We need the base board of a low TV stand. It closes the cabinet under the drawer and passes up to 1200 N to six feet.

Measure x from the middle and y forward from the rear edge.

- Two sides, 18 thick, stand on it with outer faces at x ±585, from y 18 to the front at y 380. Each has 8 mm dowels standing out 12 at y 120 and 278, and takes a 4 mm countersunk screw from below at y 88 and 310, all at x ±576.
- An 18 mm back stands along the rear edge and takes the same screws at x ±160 and ±480, y 9.
- Feet 5 high sit below at x 0 and ±540, y 30 and 350. Their 3.5 mm screws reach 12.5 into the board.

The front and end edges are in sight. Dry room; 5,000 a year.

The board must hold short screws from below and dowels from above without either breaking through. Melamine-faced MDF of 18 mm does that: the foot pilots are 13.5 deep and leave 4.5, and the dowel bores are 12.5 deep and leave 5.5.

It is cut to 1168 x 379. A 1 mm band on the front and both ends then brings it flush with the sides at 1170 x 380.

The eight screw holes are 4.5 mm, countersunk to 8 from below, so no head hangs down toward the floor. They and the six foot pilots are bored on a CNC router in one set-up. Only the four dowel bores are in the upper face, and these are drilled on a jig.

The part in CadQuery (millimetres):

```python
"""Bottom. The origin is the middle of the banded board, z is up and y runs to the back: the brief's y is 190 less this y."""

import cadquery as cq

WIDTH, DEPTH = 1170, 380
BOARD = 18
BAND = 1
FOOT_H = 5
FOOT_INSET_X = 45
FOOT_INSET_Y = 30
FOOT_RECESS = 1.5  # keeps the screw's head off the floor
PITCH = 32  # System 32
DOWEL_D = 8
DOWEL_IN_FACE = 12
DOWEL_ROOM = 0.5
TIP_ROOM = 1  # beyond the tips of the foot screws
LONG_D = 4
SHORT_D, SHORT_L = 3.5, 16
PILOT = {LONG_D: 2.8, SHORT_D: 2.5}
SCREW_PLAY = 0.5
SCREW_INSET = 70  # from the corners of a board
BOTTOM_SCREWS_X = (-480, -160, 160, 480)
SIDE_D, SIDE_X = DEPTH - BOARD, (WIDTH - BOARD) / 2
SIDE_Y = DEPTH / 2 - BOARD - SIDE_D / 2
BOTH = (-1, 1)


def pair(middle, length, inset):
    """Two places on an edge, each `inset` from its end."""
    return [middle + s * (length / 2 - inset) for s in BOTH]


FEET = [(x, y) for x in (0, *pair(0, WIDTH, FOOT_INSET_X)) for y in pair(0, DEPTH, FOOT_INSET_Y)]
SIDE_FOOT_DOWELS = [(s * SIDE_X, y) for s in BOTH for y in pair(SIDE_Y, SIDE_D, SCREW_INSET + PITCH)]
UNDER_SIDE = [(s * SIDE_X, y) for s in BOTH for y in pair(SIDE_Y, SIDE_D, SCREW_INSET)]
UNDER_BACK = [(x, DEPTH / 2 - BOARD / 2) for x in BOTTOM_SCREWS_X]

top = cq.Workplane("XY", origin=(0, 0, BOARD / 2))
# Seen from below: y still runs to the back, x runs to the left
underside = cq.Workplane(cq.Plane(origin=(0, 0, -BOARD / 2), xDir=(-1, 0, 0), normal=(0, 0, -1)))

# The board, less its bands at the front and both ends
bottom = cq.Workplane("XY").box(WIDTH - 2 * BAND, DEPTH - BAND, BOARD).translate((0, BAND / 2, 0))

# Dowels of the sides
bottom = (
    bottom.copyWorkplane(top)
    .pushPoints(SIDE_FOOT_DOWELS)
    .hole(DOWEL_D, DOWEL_IN_FACE + DOWEL_ROOM)
)

# Countersunk screws up into the sides and the back
bottom = (
    bottom.copyWorkplane(underside)
    .pushPoints(UNDER_SIDE + UNDER_BACK)
    .cskHole(LONG_D + SCREW_PLAY, 2 * LONG_D, 90)
)

# Pilots for the screws of the feet, which start inside the foot
bottom = (
    bottom.copyWorkplane(underside)
    .pushPoints(FEET)
    .hole(PILOT[SHORT_D], SHORT_L + TIP_ROOM - (FOOT_H - FOOT_RECESS))
)

result = bottom
```
